- The cushion between a harness strap and the front of the wearer's shoulder and chest; one each side.
- Datum: the pad's middle, on the strap's line.
- Body: over about 45 mm the chest curves round a radius of some 80 mm; above and below it is nearly flat.
- Webbing on the outer face: a 38 mm shoulder strap from above, a 20 mm chest strap across the middle, a 20 mm strap from below.
- Cloth is bonded to both faces and sewn together round the edge. The shoulder and chest straps are sewn to the cloth; the lower strap runs through a ladder lock that is sewn to it.
- Room: 100 mm up and down; toward the neck the upper end must stay slim.
- Load: about 50 N of strap pull, spread on the body.
- Sweat and washing. 1,600 a year.

Flat foam would wrinkle when it is bent round the chest and press along the creases. I press the foam in a heated mould instead, so the pad already has the body's curve: 32° round an 80 mm radius, with a flat end above and below.

The whole is about 169 mm long and 45 mm wide, a little wider than the shoulder strap. That gives some 6,900 mm² of contact, so 50 N is about 7 kPa. With that little pressure 8 mm of foam is enough, and the pad stays flexible.

The lower end keeps the full width and has 19 mm corners, so no point digs in when the wearer bends. The upper end tapers to 28 mm and stays clear of the neck. Over its last 32 mm or so the foam is narrower than the 38 mm strap, by 10 mm at the tip, so the strap's edges overhang it there. That is no worse than the bare strap just above the pad. All edges are rounded to 3 mm, which lets the bonded cloth run round them to its seam without a ridge. The foam itself carries no strap pull; the cloth does.

The part in CadQuery (millimetres):

```python
"""Chest pad. The origin is the centre of its curve, 80 mm behind the pad's middle; +x points away from the body and +y up."""

import cadquery as cq

CHEST_PAD = dict(width=45, thick=8, radius=80, angle=32, ends=((61, 45, 19), (63, 28, 6)))


def pad_end(width, thick, end, grow):
    """A pad's flat end (length, width at the tip, corner), grown by so much."""
    length, tip, corner = end
    half = [(0, width / 2 + grow), *[(8, width / 2 + grow)] * (tip < width), (length + grow, tip / 2 + grow)]
    flat = (
        cq.Workplane("XY", origin=(0, 0, -thick / 2 - grow))
        .polyline([(x, -y) for x, y in half] + half[::-1])
        .close()
        .extrude(thick + 2 * grow)
    )
    if tip < width:
        flat = flat.edges("|Z").edges(">>X[1]").fillet(40)
    return flat.edges("|Z").edges(">X").fillet(corner + grow)


def cushion(width, thick, radius, angle, ends, grow=0):
    """A pad with round edges: an arc about z with its middle on +x, and a flat end at each side."""
    edge = thick / 2 - 1 + grow
    section = cq.Sketch().rect(thick + 2 * grow, width + 2 * grow).vertices().fillet(edge)
    pad = (
        cq.Workplane("XZ", origin=(radius, 0, 0))
        .placeSketch(section)
        .revolve(angle, (-radius, 0, 0), (-radius, 1, 0))
        .rotate((0, 0, 0), (0, 0, 1), -angle / 2)
    )
    for way, end in zip((-1, 1), ends):
        flat = pad_end(width, thick, end, grow).faces("|Z").edges("not <X").fillet(edge)
        pad = pad.union(cq.Workplane(obj=flat.val().moved(on_cushion(radius, way * angle / 2, way))))
    return pad


def on_cushion(radius, angle, way):
    plane = cq.Plane(origin=(radius, 0, 0), xDir=(0, way, 0), normal=(1, 0, 0))
    return cq.Location((0, 0, 0), (0, 0, 1), angle) * cq.Location(plane)


result = cushion(**CHEST_PAD)
```
